Design the member that carries a front motor pair on a camera drone and continues down as its landing leg. 400 a year.

Datum: the floor under the top root bolt; t outward, z up.
- Pod centre t 150.5, z 92.5, axis leaning 5° inward. Two 3.5 mm motor plates sit there, 23.2 apart, with notches 8.1 wide that begin 13 from the axis on both sides. Screws into four 23 mm posts beside your part clamp both plates on it. Motor screw heads, 1.7 high, reach between the plates to 3.9 from your middle plane.
- Root clamp on both flat sides: M4 bolts at (0, 60.5), (−5, 39.5), (8, 38).
- Lower frame plate, z 21 to 24.5: slot 8.3 wide, closed at t −13.2. Middle plate, z 32.5 to 36, ends at t −12.5.
- Soft foot below, M3 cross screw at (−3.5, 12).

Motor leads follow the upper and lower edges. The pod pulls up with 50 N. Crashes happen, and flex disturbs the flight control.

All the interfaces lie in one plane, so the arm is a flat profile milled from 8 mm aluminium 6061-T6, which passes the 8.3 mm slot. Phenolic laminate would flex several times as much.

The beam is 22 mm deep and climbs at 5°, which sets the pod's lean. The neck between the root bolts is 14.6 mm wide: 50 N × 150.5 mm / 284 mm³ gives 26 MPa, far below yield, so there is reserve for crashes. Holes and slots along the middle line save a little mass where bending stress is lowest.

At the pod, seats 23.2 mm apart carry the motor plates, and 3.5 mm tabs fill their notches, so motor torque goes straight into the arm. The notches leave only 0.1 mm, and rolled 8 mm plate can be thicker than that allows, so the tabs must be held to 8.05 mm at most. Between the seats the edges drop 2.5 mm to clear the motor screw heads. Small round reliefs let the plates seat fully in the corners. The foot's hole is tapped M3, which saves a nut.

The model, in CadQuery:

```python
"""Front arm, lying flat: x is t, y the height above the floor, and z = 0 the arm's middle plane."""

from math import cos, hypot, radians, sin
import cadquery as cq

PLATE_T = 3.5
ARM_T = 8
CORNER = 1.1  # least inside radius of a routed outline
BOTTOM_Z = 21
ROOT_Z = BOTTOM_Z + PLATE_T
REACH = 150.5  # root bolt to pod
POD_Z, LEAN, ARM_DEPTH = 92.5, 5, 22
ARM_HOLE_D, ARM_HOLE_FIRST, ARM_HOLE_PITCH, ARM_SLOT = 4.6, 23.5, 35, (11, 5.5)
LEG = [(-11.5, 3), (-4, 3), (6, 14)]
FOOT_SCREW = (-3.5, 12)
ROOT_BOLTS = [(0, 60.5), (-5, 39.5), (8, 38)]
CHEEK_HALF = 7.3
CHEEK_NOSE = [(10.2, ROOT_Z), (14.5, 31.5), (14.5, 41.5), (CHEEK_HALF, 48)]
POD_POST_L = 23
POD_SQUEEZE = 0.2
POD_GAP = POD_POST_L + POD_SQUEEZE
POD_A = 19.5
TAB_A = 13
POD_FACE = POD_GAP / 2 + PLATE_T


def turned(point, angle, about=(0, 0)):
    x, y, a = point[0] - about[0], point[1] - about[1], radians(angle)
    return about[0] + x * cos(a) - y * sin(a), about[1] + x * sin(a) + y * cos(a)


def at_pod(*points):
    """Points measured from the pod's centre along the climbing arm, in the arm's own plane."""
    return [(*turned((REACH + p[0], POD_Z + p[1]), LEAN, (REACH, POD_Z)), *p[2:]) for p in points]


def rounded(points, radius=CORNER):
    """A polygon with round corners; a third number gives a corner its own radius."""
    corners = [p[:2] for p in points]
    shape = cq.Sketch().polygon([*corners, corners[0]])
    radii = [p[2] if len(p) > 2 else radius for p in points]
    for size in sorted(set(radii) - {0}):
        spots = [p for p, r in zip(corners, radii) if r == size]
        shape = (
            shape.reset()
            .vertices()
            .filter(lambda v: any(hypot(v.Center().x - x, v.Center().y - y) < 1e-4 for x, y in spots))
            .fillet(size)
        )
    return shape.reset()


edge, seat, relief = ARM_DEPTH / 2, POD_GAP / 2, POD_GAP / 2 - 2.5
tip = [(-25, edge), (-POD_A - 1, POD_FACE), (-TAB_A, POD_FACE, 0.3), (-TAB_A, seat, 0), (-9, seat, 0.3), (-8, relief),
       (8, relief), (9, seat, 0.3), (TAB_A, seat, 0), (TAB_A, POD_FACE, 0.3), (POD_A, POD_FACE, 0.5)]
under = [(p[0], -p[1], *p[2:]) for p in tip]
outline = [*LEG, (6, ROOT_Z), *CHEEK_NOSE, (CHEEK_HALF, 56, 3), *at_pod((20 - REACH, -edge, 5), *under, *reversed(tip), (11 - REACH, edge, 3)),
           (-11.5, 71.5), (-11.5, 66), (-CHEEK_HALF, 63), (-CHEEK_HALF, 48), (LEG[0][0], 44)]
stations = [-ARM_HOLE_FIRST - i * ARM_HOLE_PITCH for i in range(int(REACH // ARM_HOLE_PITCH))]
bone = CORNER * cos(radians(45))

profile = (
    rounded(outline)
    .push(at_pod(*[(i * (TAB_A - bone + 0.05), j * (seat + bone - 0.05)) for i in (1, -1) for j in (1, -1)]))
    .circle(CORNER, mode="s")  # corner relief for the motor plates
    .reset()
    .push(at_pod(*[(s, 0) for s in stations]))
    .circle(ARM_HOLE_D / 2, mode="s")
    .reset()
    .push(ROOT_BOLTS)
    .circle(4.1 / 2, mode="s")
    .reset()
    .push([FOOT_SCREW])
    .circle(3 / 2, mode="s")  # tapped M3
    .reset()
)
plate = cq.Workplane("XY").placeSketch(profile).extrude(ARM_T / 2, both=True)

slot = cq.Workplane("XY").box(*ARM_SLOT, ARM_T).edges("|Z").fillet(2.2).rotate((0, 0, 0), (0, 0, 1), LEAN)
for x, y in at_pod(*[(s - ARM_HOLE_PITCH / 2, 0) for s in stations[:-1]]):
    plate = plate.cut(slot.translate((x, y, 0)))

result = plate
```
